The lower yoke of a transformer core is a stack of loose steel strips, squeezed between two beams. Design the beam. x and y count from the core's middle, z from the top of the core's feet.

- Yoke: bears through a pad at y 160, 890 × 80 mm, centred at z 103. The core ends at x ±495 and can't be drilled.
- Coil supports rest on the beam at z 180.
- Upright, at y 190: M16 tie rods at x ±197.5 and ±592.5; M12 bolts of two end plates at x ±627.5, which must be free to shift 3 mm.
- Feet: M10 threads at x 0 and ±395, y 190.
- Glass bands round both beams press their middle at x ±157.5, each wound with 8 kN.
- Ribs of 8 mm plate, made apart, are welded into the beam at x ±157.5 and ±552.5, beside the tie rods.
- Lifting: up to 29.6 kN hangs on the two beams.
- Tank walls: x ±658.
- Earthed through the tie rods, and earths the end plates and the feet through their bolts; in oil at up to 100 °C.
- 400 a year.

The beam needs a flat back for the yoke and two ledges, one for the coil supports and one for the feet. A stock channel has all three, so it is only sawn and drilled before its ribs are welded in. Its 180 mm back fills the height from feet to supports, and its 68 mm flanges take every upright bolt in one row, 30 mm from the back.

At 1300 mm long it clears the tank by 8 mm at each end. Four holes in the back, at x ±520, take M16 studs from beam to beam. They pass outside the core, so no strip is drilled.

The end plates' M12 bolts get 18 mm holes, which give the 3 mm of shift each way.

In lifting, a beam carries 29.6 / 2 = 14.8 kN. Even if all of it hung midway between two rods 395 mm apart, the stress would be about 15 MPa. The flanges do need the ribs: a band pulls with 8 kN on the lower flange's edge, 61 mm out from the back. Spread over some 160 mm of bare 7 mm flange, that would make about 370 MPa, and mild steel yields at 235. The paint is masked at the seats of the tie rods and of the end plates' and feet's bolts, for the earth path.

The model, in build123d:

```python
"""Lower clamp. It lies along Y, which is the brief's x. Its back is on x = 0, the brief's y 160, and z = 0 is its mid-height, the brief's z 90.
LOWER_CLAMP.z counts from the ground and isn't used here."""

from types import SimpleNamespace as Sizes
from build123d import *

CHANNEL_T = 7
LV_PITCH = 250
HV_PITCH = 310
LIMB_PITCH = 395
PACKETS = ((200, 113), (190, 124), (175, 135), (155, 144), (135, 150), (110, 154), (80, 157))  # strip width, half depth
CORE_Y = PACKETS[-1][1]
CLAMP_L = 1300
CLAMP_PAD_T = 3
CLAMP_Y = CORE_Y + CLAMP_PAD_T
LOWER_CLAMP = Sizes(h=180, w=68, z=238)
YOKE_STUD_X = 520
YOKE_STUD_PITCH = 50
TIE_Y = 190
BRIDGE_X = 470
CORE_STRAP = Sizes(t=0.5, x=65, y=PACKETS[-2][1], drop=105, out=51)  # the core's earth strap, which is bolted to the upper clamp
CORNER_X = 40
HV_OUTER = (139.5, 150)
END_BLOCK_T = 20
END_BLOCK_X = LIMB_PITCH + CORNER_X + HV_OUTER[1]
END_PLATE = Sizes(w=650, h=510, t=45, foot=460, tip=220, r=20, well_d=56, well=30, hole=18, tapped=28, drilled=34)
END_PLATE_X = END_BLOCK_X + END_BLOCK_T
STAR_CLEAT = Sizes(xs=(-335, -110, 110, 335), back=-162, front=-258, head=40, lip=20)
TAP_CLEAT_BOLT_XS = (-270, 270)
METRIC = {
    4: Sizes(d=4, pitch=0.7, hole=4.5),
    5: Sizes(d=5, pitch=0.8),
    6: Sizes(d=6, pitch=1, af=10, head=4, nut=5.2, bore=6.4, outside=12, washer=1.6, hole=6.6),
    8: Sizes(d=8, pitch=1.25, af=13, head=5.3, nut=6.8, bore=8.4, outside=16, washer=1.6, hole=9),
    10: Sizes(d=10, pitch=1.5, af=16, head=6.4, nut=8.4, bore=10.5, outside=20, washer=2, hole=11),
    12: Sizes(d=12, pitch=1.75, af=18, head=7.5, nut=10.8, bore=13, outside=24, washer=2.5, hole=14),
    16: Sizes(d=16, pitch=2, af=24, head=10, nut=14.8, thin_nut=8, bore=17, outside=30, washer=3, hole=18),
    24: Sizes(d=24, pitch=3, af=36, nut=21.5, bore=25, outside=44, washer=4, hole=26),
    30: Sizes(af=46, nut=15),
    48: Sizes(af=75, nut=24),
}
M4, M5, M6, M8, M10, M12, M16, M24 = (METRIC[d] for d in (4, 5, 6, 8, 10, 12, 16, 24))
LIMB_XS, LV_XS, HV_XS = ([-pitch, 0, pitch] for pitch in (LIMB_PITCH, LV_PITCH, HV_PITCH))
TIE_XS = [k * LIMB_PITCH / 2 for k in (-3, -1, 1, 3)]
END_BOLT_XS = [side * (END_PLATE_X + END_PLATE.t / 2) for side in (-1, 1)]
FROM_FOOT = (Align.CENTER, Align.MIN)


def channel_section(back, flange, wall, plane=Plane.XY):
    """A channel with its back on the first axis and its flanges along the second."""
    with BuildSketch(plane) as sketch:
        Rectangle(back, flange, align=FROM_FOOT)
        with Locations((0, wall)):
            Rectangle(back - 2 * wall, flange, align=FROM_FOOT, mode=Mode.SUBTRACT)
    return sketch.sketch


def square_of(pitch_u, pitch_v, u=0, v=0):
    return [(u + i * pitch_u / 2, v + j * pitch_v / 2) for j in (-1, 1) for i in (-1, 1)]


def yoke_stud_holes():
    return square_of(2 * YOKE_STUD_X, YOKE_STUD_PITCH)


def flange_holes(clamp):
    """Rows of (flange, places, hole), for tie rods, end plates and feet; 1 is the upper flange and -1 the lower one.
    The last line serves the upper clamp, which isn't made here."""
    if clamp is LOWER_CLAMP:
        return [(1, TIE_XS, M16.hole), (1, END_BOLT_XS, END_PLATE.hole), (-1, LIMB_XS, M10.hole)]
    return [(-1, TIE_XS, M16.hole), (1, (-BRIDGE_X, *TAP_CLEAT_BOLT_XS, *STAR_CLEAT.xs, BRIDGE_X), M12.hole), (1, (CORE_STRAP.x,), M8.hole)]


clamp = LOWER_CLAMP

with BuildPart() as channel:
    extrude(channel_section(clamp.h, clamp.w, CHANNEL_T, Plane.ZX), CLAMP_L / 2, both=True)
    with Locations(Plane.YZ), Locations(*yoke_stud_holes()):
        Hole(M16.hole / 2)
    for side, places, hole_d in flange_holes(clamp):
        with Locations(*[(TIE_Y - CLAMP_Y, y, side * clamp.h / 2) for y in places]):
            Hole(hole_d / 2, CHANNEL_T)

result = channel.part
```
